In the high-voltage cable box, 6 kV cable cores pass in front of some 12 V control terminals. If a core comes loose it must touch earthed metal first. Design that barrier; 300 a year.

The box's back wall is upright steel. Measure across and up from its datum point, and depth out from the wall. Two M4 threads are ready at (-35, 132) and (165, 132). A terminal block covers 108 to 172 across and 0 to 20 up, 16 mm deep. A feed-through, 81 mm across its corners and 70 mm high, is centred on (0, 75), and its studs reach 56 mm deep.

Bare 6 kV studs stand at a height of 210, with 40 mm caps from a depth of 123; keep 60 mm from them. The control wires leave below and to the side. Electricians take the barrier off to reach the terminals.

The cores come from the front and above, so the barrier needs a roof and an apron. Below and at the sides it can stay open for the wires. One strip of galvanised sheet, 1.5 mm thick, does this with two bends. It needs no paint, so it earths through its screws.

A 20 mm foot lies on the wall above the terminals, with two 4.5 mm holes 200 mm apart. From it the roof runs out at a height of 120 to a depth of 66 mm, which leaves 8.5 mm in front of the feed-through's studs. The apron then hangs 130 mm, to 10 mm below the terminal block.

It is 230 mm long, from -50 to 180 across, and overlaps feed-through and block by at least 8 mm. The nearest 6 kV cap is about 90 mm from the roof's front edge.

Both bends have an inside radius equal to the sheet's thickness. Two screws free the whole piece.

The model, in OpenSCAD:

```openscad
// Control guard. Earthed sheet between the 6 kV cores and the control terminals; its foot lies on the box's back wall (z = 0), and its roof under y = 0.
// The origin is 65 across and 120 up from the wall's datum point.

$fn = 96;

GUARD_L = 230;
GUARD_H = 130;
GUARD_DEEP = 66;
GUARD_FOOT = 20;
GUARD_T = 1.5;
GUARD_SCREWS = [200, 12];
CLEAR_4 = 4.5;
eps = 0.01;

function centred(count, pitch) = [for (k = [0 : count - 1]) (k - (count - 1) / 2) * pitch];

function arc(centre, r, from, to, steps = $fn / 4) =
    [for (k = [0 : steps])
        let (a = from + (to - from) * k / steps)
        centre + r * [cos(a), sin(a)]];

GUARD_HOLES = [for (x = centred(2, GUARD_SCREWS[0])) [x, GUARD_SCREWS[1]]];

t = GUARD_T;
apron = GUARD_DEEP - GUARD_T;

module section() {
    foot_bend = [t, 2 * t];
    roof_bend = [-2 * t, GUARD_DEEP - 2 * t];
    polygon(concat(
        [[GUARD_FOOT, 0], [GUARD_FOOT, t]],
        arc(foot_bend, t, 270, 180),
        arc(roof_bend, 2 * t, 0, 90),
        [[-GUARD_H, GUARD_DEEP], [-GUARD_H, apron]],
        arc(roof_bend, t, 90, 0),
        arc(foot_bend, 2 * t, 180, 270)
    ));
}

module guard() {
    difference() {
        rotate([90, 0, 90])
            linear_extrude(GUARD_L, center = true)
                section();
        for (p = GUARD_HOLES)
            translate([p[0], p[1], -eps])
                cylinder(d = CLEAR_4, h = t + 2 * eps);
    }
}

guard();
```
